Please design the chassis of a 13 g toy quadcopter. Datum: ground level at the centre of the motor square; x towards the tail, z up, mm.

- Motors: upright 6.0 x 12 cans at x, y = ±24.5, foot at z 2.2. Two 0.4 leads run from each foot to the board.
- Motor caps: catch bars on both sides of each can, square to its diagonal, 3.8 from its axis, top at z 7.95, slot 2.1 wide.
- Cell: 14 x 19.4 x 7.5, crosswise, centred, from z 2.75.
- Board: corners at (-13.7, ±4.6), (-11.6, ±6.7), (-6.6, ±9.5), (6, ±9.5), (11.4, ±6.6) and (14.4, ±3.6); underside z 11; 1.4 holes at (-9.2, ±3.9) and (9.2, ±4.4).
- Canopy: rim z 9; 1.3 side holes at x 0, z 11.3; inner walls y ±10.9.
- Switch knob: 1.2 square, x -12.2, travel 1.5 across.
- Socket: 3.2 x 4.25, x 11.2.
- Receiver: 6.4 x 6.4 x 1.9 at (18.2, 0, 8.75), falling 38° rearwards.

A drop puts 13 N on each motor position. Indoor use; 100,000 yearly.

One piece has to locate every neighbour at very low mass, so I mould it in PA6, which is tough and springy. It needs two mould halves and no slides.

The arms are channels open below, with walls of about 0.9 mm. Steel rises into them, and the leads press in between tabs 0.65 mm apart.

Each pod has six ribs at 5.84 mm across that crush onto the 6.0 mm can. The lugs for the caps reach 4.2 mm from the axis, a 0.4 mm catch. Their flat undersides lie on the parting plane at z 8.2, so they need no side core.

The cell pocket leaves 0.3 mm on each side. Posts of 2.6 mm with 0.95 mm pilots take 1.2 mm tapping screws. Pegs of 1.0 mm hold the canopy, and two sloping ribs back the receiver.

The windows over the leads weaken the arms, and the 13 N drop load may exceed nylon's yield there. Drop samples before the tool is hardened.

The part in FreeCAD (millimetres):

```python
"""Frame."""

import FreeCAD as App
import Part
from FreeCAD import Vector
from math import cos, radians, sqrt, tan

MOTOR_PITCH = 49
ARM_LENGTH = MOTOR_PITCH / sqrt(2)
ARMS = {"front left": 225, "front right": 135, "rear right": 45, "rear left": 315}  # bearing of each arm
TURNS = {"front left": -1, "front right": 1, "rear right": -1, "rear left": 1}  # 1 is anticlockwise from above
DRAFT = 0.7
SLOPE = tan(radians(DRAFT))
SHUT_OFF = 4  # draft where steel shuts on steel
THROUGH = 25  # length of a cut that goes right through
WALL, ARM_WALL = 0.75, 0.9
FRAME_PARTING = 8.2
POD_D, POD_BOTTOM, POD_TOP = 7.4, 1.5, 9.4
POD_BORE, POD_LEAD_IN = 6.1, 0.4  # clear of the can at the floor, and drafted like its ribs
GRIP_D, GRIP_RIB_D, GRIP_RIBS = 5.84, 0.8, 6  # ribs that press on the 6 mm can by 0.12 to 0.2; damp and a hot motor take 0.1 of that at most
GRIP_LAND, GRIP_DRAFT = 2.8, 0.55  # the ribs are straight at the foot and drafted above
POD_HOLE, LEAD_SLOT = 3.4, 1.6  # push-out hole and lead slot in the pod's floor
FOOT_W, FOOT_T, FOOT_R = 4.6, 0.9, 1.4
TOE_D, TOE_AT, TOE_ANGLE = 1.5, 2.8, 38
LUG_W, LUG_REACH = 1.7, 4.2
POD_PIP_D, POD_PIP_PITCH, POD_NUB_D, POD_NUB_REACH = 1.4, 0.9, 0.7, 4.9
ARM_ROWS = [  # distance from the centre, half width, top, shoulder chamfer, roof of the lead channel
    (7, 3.7, 11, 0.9, 9.6),
    (12.4, 3.7, 11, 0.9, 9.6),
    (15, 3.3, 10.9, 0.9, 10.15),
    (23.2, 2.35, 10.5, 0.8, 9.75),
    (24.2, 2.2, 10.3, 0.75, 9.55),
    (25.8, 2, 9.55, 0.6, 8.8),
    (27, 1.9, 9.25, 0.55, 8.5),
    (32.3, 1.5, 8.7, 0.4, 7.95)]
ARM_BELLY = [(14.5, 7), (19, 6.4), (23, 6.7)]
ARM_SWEEP = [(27.5, 5), (32.4, 1.4)]
ARM_RIB_AT, ARM_RIB_D, ARM_RIB_H = (28.7, 1.55), 0.9, 1
HAND_PIP_D, HAND_PIP_H, ARM_PIP_AT = 0.8, 0.25, (14.5, 1.1)  # a pip marks the arms that take anticlockwise rotors
WINDOWS = [(16, 1.7, 3), (19.4, 1.6, 2.3), (22.6, 1.4, 1.7)]  # distance from the centre, length, width
TAB_Z, TAB_TOP, TAB_L, TAB_GAP = 8.6, 9.4, 0.9, 0.65  # tabs that pinch each twisted pair of motor leads and take the pull off its joints
ROOT_WINDOW, ROOT_SILL = (11.2, 5.4, 2.8), 9.2
BAY_L, BAY_W, BAY_R, BAY_BOTTOM, BAY_TOP, BAY_EDGE = 16.2, 21.6, 1.4, 2, 10.4, 0.9
TRAY_TOP = 9
TRAY = [(-16.9, 0), (-15.3, 4.9), (-12.9, 7.8), (-7, 6), (7, 6), (12.4, 8.2), (15.4, 5.7), (15.4, 0)]  # half of its outline in plan
POST_D, POST_BOTTOM, PILOT_D, PILOT_DEPTH = 2.6, 6.6, 0.95, 3.8
POSTS_AT = [(-9.2, 3.9), (9.2, 4.4)]  # the rear pair stands clear of the charge socket
PEG_D, PEG_Z, PEG_REACH = 1, 11.3, 11.7
EAR_W, EAR_TOP = 3, 12
BOARD_PLAY, OPENING_PLAY = 0.3, 0.35  # round the board, and round switch knob and socket
SADDLE_Y, SADDLE_X, SADDLE_PLAY = 1.8, (14.6, 15.1, 19), 0.15  # two ribs that back the receiver and keep a finger off its underside
KEEL = [(13.7, FRAME_PARTING), (16, 6.4), (SADDLE_X[-1], 6)]  # their lower edge
CAP_TOP = 14.8
CAP_ROOF = 0.6
MOTOR_L = 12
MOTOR_Z = CAP_TOP - CAP_ROOF - MOTOR_L
CELL_Z = BAY_BOTTOM + WALL
BOARD_Z = 11
BOARD = [(-13.7, 4.6), (-11.6, 6.7), (-6.6, 9.5), (6, 9.5), (11.4, 6.6), (14.4, 3.6)]
SWITCH_X = -12.2
SWITCH_TRAVEL = 1.5
KNOB_W = 1.2
SOCKET_X = 11.2
SOCKET_SIZE = (3.2, 4.25, 4.2)
RECEIVER_SIZE = (6.4, 6.4, 1.9)
RECEIVER_AT = (18.2, 0, 8.75)
RECEIVER_TILT = 38
ORIGIN, UP = Vector(0, 0, 0), Vector(0, 0, 1)
POSTS = [(x, side * y) for x, y in POSTS_AT for side in (-1, 1)]
PODS = {name: App.Placement(ORIGIN, App.Rotation(UP, bearing)) * App.Placement(Vector(ARM_LENGTH, 0, 0), App.Rotation())
        for name, bearing in ARMS.items()}


def both_sides(half):
    """A closed outline from its half on the +y side."""
    return [*half, *[(x, -y) for x, y in reversed(half) if y]]


def closed(points):
    """A closed wire of straight edges."""
    return Part.makePolygon([*points, points[0]])


def grown(outline, amount):
    """A convex anticlockwise outline with its sides moved outward."""
    corners = [Vector(x, y, 0) for x, y in outline]
    normals = [(corner - corners[i - 1]).normalize().cross(UP) for i, corner in enumerate(corners)]
    moved = []
    for i, corner in enumerate(corners):
        before, after = normals[i], normals[(i + 1) % len(normals)]
        moved.append(corner + (before + after) * (amount / (1 + before.dot(after))))
    return [(p.x, p.y) for p in moved]


def flared(outline, z, height, draft):
    """A prism on a convex anticlockwise outline that widens upward."""
    top = grown(outline, height * tan(radians(draft)))
    return Part.makeLoft([closed([Vector(x, y, z) for x, y in outline]),
                          closed([Vector(x, y, z + height) for x, y in top])], True, True)


def rounded_rectangle(length, width, radius, z):
    """A centred rectangular wire with round corners."""
    x, y = length / 2 - radius, width / 2 - radius
    arcs = [Part.makeCircle(radius, Vector(cx, cy, z), UP, start, start + 90)
            for cx, cy, start in [(x, y, 0), (-x, y, 90), (-x, -y, 180), (x, -y, 270)]]
    edges = []
    for i, arc in enumerate(arcs):
        following = arcs[(i + 1) % 4]
        edges += [arc, Part.makeLine(arc.valueAt(arc.LastParameter), following.valueAt(following.FirstParameter))]
    return Part.Wire(edges)


def rim(shape, z):
    """The edges that lie flat at a height."""
    return [e for e in shape.Edges if abs(e.BoundBox.ZMin - z) < 0.01 and abs(e.BoundBox.ZMax - z) < 0.01]


def along_arm(name, along, across, z):
    """A point given along and across one arm."""
    return App.Rotation(UP, ARMS[name]).multVec(Vector(along, across, z))


def on_arms(shape):
    """Copies of a shape that lies along +x, one for each arm."""
    return [shape.rotated(ORIGIN, UP, bearing) for bearing in ARMS.values()]


def on_pods(shape):
    """Copies of a shape, one for each pod."""
    return [shape.transformed(pod.toMatrix()) for pod in PODS.values()]


def receiver_slope(x, above):
    """The height at x of the slope that lies so far above the receiver's middle."""
    tilt = radians(RECEIVER_TILT)
    return RECEIVER_AT[2] + (RECEIVER_AT[0] - x) * tan(tilt) + above / cos(tilt)


def arm_channel():
    """The room inside an arm, open below."""
    sections = []
    for along, half, _, chamfer_size, roof in ARM_ROWS:
        half, corner = half - ARM_WALL, chamfer_size * 0.6
        side = [(half + SLOPE * FRAME_PARTING, 0), (half - SLOPE * (roof - corner - FRAME_PARTING), roof - corner), (half - corner, roof)]
        sections.append(closed([Vector(along, y, z) for y, z in both_sides(side)] if False else
                               [Vector(along, y, z) for y, z in [*side, *[(-y, z) for y, z in reversed(side)]]]))
    return Part.makeLoft(sections, True, True)


def arm_body():
    """One arm along +x, still solid."""
    sections = []
    for along, half, top, chamfer_size, _ in ARM_ROWS:
        shoulder = top - chamfer_size
        side = [(half - SLOPE * (FRAME_PARTING - 1), 1), (half, FRAME_PARTING), (half - SLOPE * (shoulder - FRAME_PARTING), shoulder), (half - chamfer_size, top)]
        sections.append(closed([Vector(along, y, z) for y, z in [*side, *[(-y, z) for y, z in reversed(side)]]]))
    arm = Part.makeLoft(sections, True, True)
    # belly and sweep of the lower edge
    belly = [Vector(x, -THROUGH, z) for x, z in ARM_BELLY]
    sweep = [Vector(x, -THROUGH, z) for x, z in ARM_SWEEP]
    rest = Part.makePolygon([sweep[-1], Vector(ARM_SWEEP[-1][0], -THROUGH, 0), Vector(0, -THROUGH, 0), Vector(0, -THROUGH, ARM_BELLY[0][1]), belly[0]])
    lower_edge = Part.Wire([Part.Arc(*belly).toShape(), Part.Arc(belly[-1], *sweep).toShape(), *rest.Edges])
    arm = arm.cut(Part.Face(lower_edge).extrude(Vector(0, 2 * THROUGH, 0)))
    # small rib on each shoulder
    return arm.multiFuse([Part.makeCone(ARM_RIB_D / 2, ARM_RIB_D / 3, ARM_RIB_H, Vector(ARM_RIB_AT[0], side * ARM_RIB_AT[1], FRAME_PARTING))
                          for side in (-1, 1)])


def lead_way():
    """The channel less the pairs of tabs that stand in it."""
    tabs = []
    for along, _, _ in WINDOWS:
        for side in (-1, 1):
            middle = side * (TAB_GAP + THROUGH) / 2
            x0, x1, y0, y1 = along - TAB_L / 2, along + TAB_L / 2, middle - THROUGH / 2, middle + THROUGH / 2
            tabs.append(flared([(x0, y0), (x1, y0), (x1, y1), (x0, y1)], TAB_Z, 3, 1))
    return arm_channel().cut(tabs)


def pod_body():
    """A motor pod about its own axis, x outboard, without its bore."""
    radius = POD_D / 2
    foot_out = radius - SLOPE * FRAME_PARTING
    profile = [(0, POD_BOTTOM), (foot_out - FOOT_T, POD_BOTTOM), (foot_out - FOOT_T + 0.2, 0), (foot_out - 0.3, 0), (foot_out, 0.5), (radius, FRAME_PARTING),
               (radius - SLOPE * (POD_TOP - FRAME_PARTING), POD_TOP), (0, POD_TOP)]
    pod = Part.Face(closed([Vector(x, 0, z) for x, z in profile])).revolve(ORIGIN, UP, 360)
    # of the ring below the floor only the outboard foot stays
    foot = Part.Face(closed([Vector(0, -FOOT_W / 2 + 0.1, 0), Vector(0, FOOT_W / 2 - 0.1, 0),
                             Vector(0, FOOT_W / 2 + 0.1, 2 * POD_BOTTOM), Vector(0, -FOOT_W / 2 - 0.1, 2 * POD_BOTTOM)])).extrude(Vector(THROUGH, 0, 0))
    foot = foot.makeFillet(FOOT_R, [e for e in rim(foot, 0) if e.BoundBox.XLength > THROUGH / 2])
    below = Part.makeBox(THROUGH, THROUGH, 2 * POD_BOTTOM, Vector(-THROUGH / 2, -THROUGH / 2, -POD_BOTTOM))
    pod = pod.cut(below.cut(foot))
    toes = [toe().translated(Vector(TOE_AT, 0, 0)).rotated(ORIGIN, UP, 180 + side * TOE_ANGLE) for side in (-1, 1)]
    # latch lugs: a ramp above, a flat catch below
    lug = [(LUG_REACH, FRAME_PARTING), (LUG_REACH - 0.02, FRAME_PARTING + 0.3), (radius - 0.15, POD_TOP - 0.05)]
    lugs = Part.Face(closed([Vector(-LUG_W / 2, y, z) for y, z in [*lug, *[(-y, z) for y, z in reversed(lug)]]])).extrude(Vector(LUG_W, 0, 0))
    # outboard pip: two lobes and a nub
    pips = [lobe(POD_PIP_D, POD_TOP - FRAME_PARTING - 0.1).translated(Vector(radius + 0.15, side * POD_PIP_PITCH / 2, FRAME_PARTING)) for side in (-1, 1)]
    nub = lobe(POD_NUB_D, POD_NUB_D).translated(Vector(POD_NUB_REACH - POD_NUB_D / 2, 0, FRAME_PARTING))
    return pod.multiFuse([*toes, lugs, *pips, nub])


def lobe(diameter, height):
    """A drafted stud with a round top."""
    stud = Part.makeCone(diameter / 2, diameter / 2 - 0.05, height)
    return stud.makeFillet(diameter / 4, rim(stud, height))


def toe():
    """One of the two small inboard feet of a pod."""
    stud = Part.makeCone(TOE_D / 2 - 0.1, TOE_D / 2, POD_BOTTOM + 0.2)
    return stud.makeFillet(0.5, rim(stud, 0))


def pod_bore():
    """The motor's seat: a drafted bore with a chamfered mouth, less the ribs that grip the can."""
    lead_in_z = POD_TOP - POD_LEAD_IN
    mouth = POD_BORE / 2 + tan(radians(GRIP_DRAFT)) * (lead_in_z - MOTOR_Z)
    profile = [(0, MOTOR_Z), (POD_BORE / 2, MOTOR_Z), (mouth, lead_in_z), (mouth + POD_LEAD_IN / 2, POD_TOP + 0.2), (0, POD_TOP + 0.2)]
    bore = Part.Face(closed([Vector(x, 0, z) for x, z in profile])).revolve(ORIGIN, UP, 360)
    height = lead_in_z - MOTOR_Z - POD_LEAD_IN - GRIP_LAND
    rib_x = (GRIP_D + GRIP_RIB_D) / 2
    land = Part.makeCylinder(GRIP_RIB_D / 2, GRIP_LAND, Vector(rib_x, 0, MOTOR_Z))
    upper = Part.makeCone(GRIP_RIB_D / 2, GRIP_RIB_D / 2 - height * tan(radians(GRIP_DRAFT)), height, Vector(rib_x, 0, MOTOR_Z + GRIP_LAND))
    upper = upper.makeChamfer(GRIP_RIB_D / 4, rim(upper, MOTOR_Z + GRIP_LAND + height))
    rib = land.fuse(upper)
    return bore.cut([rib.rotated(ORIGIN, UP, (i + 0.5) * 360 / GRIP_RIBS) for i in range(GRIP_RIBS)])


def frame_pockets():
    """All that is open to the top: cell pocket, board recess, windows, motor seats and pilot holes."""
    length, width, radius = BAY_L - 2 * WALL - 0.1, BAY_W - 2 * WALL - 0.1, BAY_R - WALL
    growth = SLOPE * EAR_TOP
    cell_pocket = Part.makeLoft([rounded_rectangle(length, width, radius, CELL_Z),
                                 rounded_rectangle(length + 2 * growth, width + 2 * growth, radius + growth, CELL_Z + EAR_TOP)], True, True)
    cell_pocket = cell_pocket.makeFillet(WALL * 0.4, rim(cell_pocket, CELL_Z))

    recess = flared(grown(both_sides(BOARD)[::-1], BOARD_PLAY), BAY_TOP, 1, SHUT_OFF)
    recess = recess.cut([Part.makeCylinder(POST_D / 2 - 0.1, BOARD_Z, Vector(x, y, 0)) for x, y in POSTS])

    windows = []
    for (along, length, width), sill in [*[(window, TAB_TOP) for window in WINDOWS], (ROOT_WINDOW, ROOT_SILL)]:
        length -= 0.2
        inner, outer = width / 2, width / 2 - length / tan(radians(85))
        x0, x1 = along - length / 2, along + length / 2
        windows.append(flared([(x0, -inner), (x1, -outer), (x1, outer), (x0, inner)], sill, 2.5, SHUT_OFF))

    pilot = Part.makeCylinder(PILOT_D / 2, PILOT_DEPTH + 0.1, Vector(0, 0, BOARD_Z - PILOT_DEPTH))
    pilot = pilot.fuse(Part.makeCone(PILOT_D / 2, PILOT_D / 2 + 0.3, 0.4, Vector(0, 0, BOARD_Z + 0.1 - 0.4)))
    return [cell_pocket, recess, *[copy for window in windows for copy in on_arms(window)],
            *on_pods(pod_bore()), *[pilot.translated(Vector(x, y, 0)) for x, y in POSTS]]


def saddle_top(x):
    """The height of the slope that lies just under the receiver's back."""
    return receiver_slope(x, -RECEIVER_SIZE[2] / 2 - SADDLE_PLAY)


def make_frame():
    # nose and tail tray, on which the canopy sits
    tray = Part.Face(closed([Vector(x, y, FRAME_PARTING) for x, y in both_sides(TRAY)[::-1]]))
    frame = tray.extrude(Vector(0, 0, TRAY_TOP - FRAME_PARTING))
    frame = frame.multiFuse(on_arms(arm_body()))
    frame = frame.cut(on_arms(lead_way()))
    frame = frame.multiFuse(on_pods(pod_body()))

    # battery bay
    plan = rounded_rectangle(BAY_L, BAY_W, BAY_R, FRAME_PARTING)
    inset = SLOPE * (FRAME_PARTING - BAY_BOTTOM)
    bay = Part.makeLoft([rounded_rectangle(BAY_L - 2 * inset, BAY_W - 2 * inset, BAY_R - inset, BAY_BOTTOM), plan], True, True)
    bay = bay.makeFillet(BAY_EDGE, rim(bay, BAY_BOTTOM))
    bay = bay.fuse(Part.Face(plan).extrude(Vector(0, 0, BAY_TOP - FRAME_PARTING)))
    frame = frame.fuse(bay)

    # ears that carry the canopy pegs
    flank = BAY_W / 2
    ears = [(-flank, BAY_TOP), (flank, BAY_TOP), (flank, PEG_Z), (flank - 0.15, EAR_TOP), (0.15 - flank, EAR_TOP), (-flank, PEG_Z)]
    frame = frame.fuse(Part.Face(closed([Vector(-EAR_W / 2, y, z) for y, z in ears])).extrude(Vector(EAR_W, 0, 0)))
    pegs = Part.makeCylinder(PEG_D / 2, 2 * PEG_REACH, Vector(0, -PEG_REACH, PEG_Z), Vector(0, 1, 0))
    pegs = pegs.makeFillet(0.35, [e for e in pegs.Edges if isinstance(e.Curve, Part.Circle)])
    frame = frame.fuse(pegs)

    # screw posts
    posts = []
    for x, y in POSTS:
        posts.append(Part.makeCylinder(POST_D / 2, BOARD_Z - FRAME_PARTING, Vector(x, y, FRAME_PARTING)))
        posts.append(Part.makeCone(POST_D / 2 - 0.1, POST_D / 2, FRAME_PARTING - POST_BOTTOM, Vector(x, y, POST_BOTTOM)))
    frame = frame.multiFuse(posts)

    # saddle under the receiver
    start, crest, end = SADDLE_X
    saddle = [*KEEL, (end, saddle_top(end)), (crest, saddle_top(crest)), (start, saddle_top(crest)), (start, FRAME_PARTING)]
    frame = frame.multiFuse([Part.Face(closed([Vector(x, side * SADDLE_Y - WALL / 2, z) for x, z in saddle])).extrude(Vector(0, WALL, 0))
                             for side in (-1, 1)])
    frame = frame.multiFuse([lobe(HAND_PIP_D, 2 * HAND_PIP_H).translated(along_arm(name, *ARM_PIP_AT, ARM_ROWS[2][2] - HAND_PIP_H))
                             for name in ARMS if TURNS[name] > 0])
    for pocket in frame_pockets():
        frame = frame.cut(pocket)

    # push-out hole and lead slot in each pod's floor
    hole = Part.makeCylinder(POD_HOLE / 2, MOTOR_Z)
    slot_l = POD_D / 2 + 0.1
    hole = hole.fuse(Part.makeBox(slot_l, LEAD_SLOT, MOTOR_Z, Vector(-slot_l, -LEAD_SLOT / 2, 0)))
    frame = frame.cut(on_pods(hole))

    # openings for the switch knob and the charge socket
    for x, length, width in [(SWITCH_X, KNOB_W, KNOB_W + SWITCH_TRAVEL), (SOCKET_X, SOCKET_SIZE[0], SOCKET_SIZE[1])]:
        opening = Part.Face(rounded_rectangle(length + 2 * OPENING_PLAY, width + 2 * OPENING_PLAY, OPENING_PLAY, FRAME_PARTING))
        frame = frame.cut(opening.extrude(Vector(0, 0, TRAY_TOP - FRAME_PARTING)).translated(Vector(x, 0, 0)))
    return frame.removeSplitter()


result = make_frame()
Part.show(result)
```
